On a robotic mower, a cast plate that carries the lidar closes an opening in the plastic lid. This seal keeps hose water (IPX5) out of that joint.
- The lid has a groove 4 mm wide and 2.4 mm deep. Its centreline is a rectangle from x −61 to 65 and y −81 to 81 mm, with corner radius 5 mm.
- The plate is 3 mm thick with a flat underside, and comes to rest on the lid. A rib along each long edge, 9 mm high from the underside, stiffens it against the seal's push.
- Three screws on each short side, at y ±87 and 60 mm apart, pull it down. Between the two rows, 174 mm, there are none, so the seal must not push the plate's long edges up.
- Outdoor temperatures, and heat from the electronics.
- 10,000 a year.

The plate's long edges have no screws between their corners, so the seal has to be soft. I choose closed-cell EPDM sponge, which stands weather and takes up no water.

A round cord of 3.5 mm stands 1.1 mm out of the groove and is squeezed by 31 % when the plate is down. Its section is 9.6 mm², and so is the groove's (4 × 2.4). Solid rubber would fill the groove completely and hold the plate off the lid; sponge gives up volume instead.

The ring follows the groove's centreline, corners included, so it lies in place without stretching. It is moulded endless, because a cut cord would have a butt joint where water could enter. The mould's flash line is kept off the faces that seal.

The model, in FreeCAD:

```python
"""Plate seal."""

import FreeCAD as App
import Part
from FreeCAD import Vector

SEAL_CORD = 3.5
PLATE = [(-72, 92), (76, 92)]

radius = 16
inset = 11

bend = max(radius - inset, 0.6)
(left, top), (right, _) = PLATE
x_min, x_max = left + inset + bend, right - inset - bend
y_max = top - inset - bend

# Centres of the corner bends, counter-clockwise from the lower left
centres = [
    Vector(x_min, -y_max, 0),
    Vector(x_max, -y_max, 0),
    Vector(x_max, y_max, 0),
    Vector(x_min, y_max, 0),
]

pieces = []
for i, centre in enumerate(centres):
    start_angle = 180 + 90 * i
    corner = Part.makeTorus(bend, SEAL_CORD / 2, Vector(0, 0, 0), Vector(0, 0, 1), 0, 360, 90)
    corner.Placement = App.Placement(centre, App.Rotation(Vector(0, 0, 1), start_angle))
    pieces.append(corner)

    # Straight run from the end of this bend to the next one
    run = centres[(i + 1) % 4] - centre
    outward = App.Rotation(Vector(0, 0, 1), start_angle + 90).multVec(Vector(bend, 0, 0))
    pieces.append(Part.makeCylinder(SEAL_CORD / 2, run.Length, centre + outward, run))

seal = pieces[0].multiFuse(pieces[1:])

result = seal
Part.show(result)
```
